Body of a small foot-mounted three-phase motor that drives an oil pump. Distances run from its front face; heights from the motor's axis.

- Stator: steel, 90.1 mm across, from 30 to 80 mm. It must not turn or slide, even 80 K above room temperature.
- End shields 88 mm apart, with spigots 3 mm long: 88.97 mm in front, 89.97 mm behind. Three M4 tie screws pass on radius 50 at 30°, 150° and 270°.
- Feet: seats 49 mm below the axis; M5 screws 26 mm to each side, at 14 and 74 mm.
- Terminal block: flat face 50 mm to the right, 30 mm high. M4 screws at 6.5 and 59.5 mm; M4 earth screw at 18 mm, 4.5 mm down; 8 mm lead hole at 24.5 mm, 3 mm up.
- Rating plate 19 x 56 mm on top, riveted at 20.5 and 70.5 mm.
- Torque 0.89 N m; oily air; 6,000 a year.

Nearly everything the frame carries runs along its length, so one extruded section in 6063-T6 can provide it: a 96 mm tube, three ribs with the tie-screw holes already in them, a terminal pad, two foot rails and two beads beside the rating plate. It is sawn to 88 mm. Only seats, bores and cross holes are machined.

The rear bore is 90 mm, which leaves a 3 mm wall and grips the stator by 0.1 mm. The first 30 mm stay at 89 mm; the 0.5 mm step stops the stator at its place.

Aluminium outgrows steel by about 0.001 mm per kelvin here, so 80 K uses up some 0.08 mm of the grip. A 3 mm hole in the top, at the stator's middle, therefore takes a pin into the core.

Chamfers of 0.5 mm lead the spigots and stator in.

The model, in OpenSCAD:

```openscad
// Frame. The front face is at z = 0 and the rear at z = -88; Y is up, from the motor's axis.

$fn = 96;

AXIS_H = 56;
CLEAR_4 = 4.5;
CHAMFER = 0.5;
FRAME_D = 96;
FRAME_BORE = 90;
FRAME_L = 88;
FRONT_BORE = 89;  // leaves a shoulder that stops the stator
TIE_R = 50;
TIE_ANGLES = [30, 150, 270];
RIB_ROOT = 46.5;
RIB_R = 54.2;
RIB_BASE_W = 11;
RIB_TOP_W = 6;
BEAD_X = 10.8;
BEAD_R = 1.1;
PAD_X = 50;
PAD_W = 30;
RAIL_X = 26;
RAIL_W = 9;
LEAD_Y = 24.5;
LEAD_UP = 3;
LEAD_HOLE = 8;
FOOT_H = 7;
FOOT_SCREW_PITCH = 60;
CORE_Y = 30;
CORE_L = 50;
CORE_PIN_D = 3;
BLOCK_Y = 33;
BLOCK_SCREW_PITCH = 53;
BAY = 10;
EARTH_DROP = 4.5;
EARTH_X = -1.5 * BAY;
PLATE_Y = 45.5;
PLATE_PITCH = 50;
RIVET_D = 2;

EPS = 0.01;
FRAME_FN = 288;  // facets of the shell and its bore

module rounded(size, r) {
    translate([r, r])
        offset(r = r)
            square([size[0] - 2 * r, size[1] - 2 * r]);
}

// The section of a tie-screw rib, along X.
module rib_section(tip) {
    offset(r = 1) offset(delta = -1)
        polygon([
            [RIB_ROOT - 2, -RIB_BASE_W / 2],
            [RIB_ROOT, -RIB_BASE_W / 2],
            [tip, -RIB_TOP_W / 2],
            [tip, RIB_TOP_W / 2],
            [RIB_ROOT, RIB_BASE_W / 2],
            [RIB_ROOT - 2, RIB_BASE_W / 2]
        ]);
}

module frame_section() {
    difference() {
        union() {
            circle(d = FRAME_D, $fn = FRAME_FN);
            for (a = TIE_ANGLES)
                rotate(a) rib_section(RIB_R);
            translate([-BEAD_X, 0])
                square([2 * BEAD_X, FRAME_D / 2 + 0.1]);
            for (x = [-BEAD_X, BEAD_X])
                hull()
                    for (s = [-1, 1])
                        translate([x, FRAME_D / 2 - BEAD_R / 2 + s * BEAD_R])
                            circle(BEAD_R);
            translate([0, -PAD_W / 2])
                rounded([PAD_X, PAD_W], 0.6);
            for (x = [-RAIL_X, RAIL_X])
                translate([x - RAIL_W / 2, FOOT_H - AXIS_H])
                    rounded([RAIL_W, AXIS_H - FOOT_H], 0.6);
        }
        for (a = TIE_ANGLES)
            rotate(a) translate([TIE_R, 0]) circle(d = CLEAR_4);
    }
}

// The stepped bore, chamfered at both ends.
module bore() {
    rotate_extrude($fn = FRAME_FN)
        polygon([
            [0, EPS],
            [FRONT_BORE / 2 + CHAMFER + EPS, EPS],
            [FRONT_BORE / 2, -CHAMFER],
            [FRONT_BORE / 2, -CORE_Y],
            [FRAME_BORE / 2, -CORE_Y],
            [FRAME_BORE / 2, CHAMFER - FRAME_L],
            [FRAME_BORE / 2 + CHAMFER + EPS, -FRAME_L - EPS],
            [0, -FRAME_L - EPS]
        ]);
}

LAND_R = FRAME_D / 2 + 0.1;
FRAME_HOLES = [  // mouth, way in, diameter, depth
    for (x = [-RAIL_X, RAIL_X], s = [-1, 1])
        [[x, FOOT_H - AXIS_H, (s * FOOT_SCREW_PITCH - FRAME_L) / 2], [0, 1, 0], 5, 13],
    for (s = [-1, 1])
        [[PAD_X, 0, -BLOCK_Y + s * BLOCK_SCREW_PITCH / 2], [-1, 0, 0], 4, 7],
    [[PAD_X, -EARTH_DROP, -BLOCK_Y - EARTH_X], [-1, 0, 0], 4, 7],
    [[PAD_X, LEAD_UP, -LEAD_Y], [-1, 0, 0], LEAD_HOLE, 7],
    [[0, LAND_R, -CORE_Y - CORE_L / 2], [0, -1, 0], CORE_PIN_D, 5],
    for (s = [-1, 1])
        [[0, LAND_R, -PLATE_Y + s * PLATE_PITCH / 2], [0, -1, 0], RIVET_D, 5]
];

// A hole square to the axis of the frame.
module side_hole(mouth, way, d, depth) {
    translate(mouth)
        rotate([0, 90, atan2(way[1], way[0])])
            translate([0, 0, -EPS])
                cylinder(d = d, h = depth + EPS);
}

module frame() {
    difference() {
        translate([0, 0, -FRAME_L])
            linear_extrude(height = FRAME_L)
                frame_section();
        bore();
        for (h = FRAME_HOLES)
            side_hole(h[0], h[1], h[2], h[3]);
    }
}

frame();
```
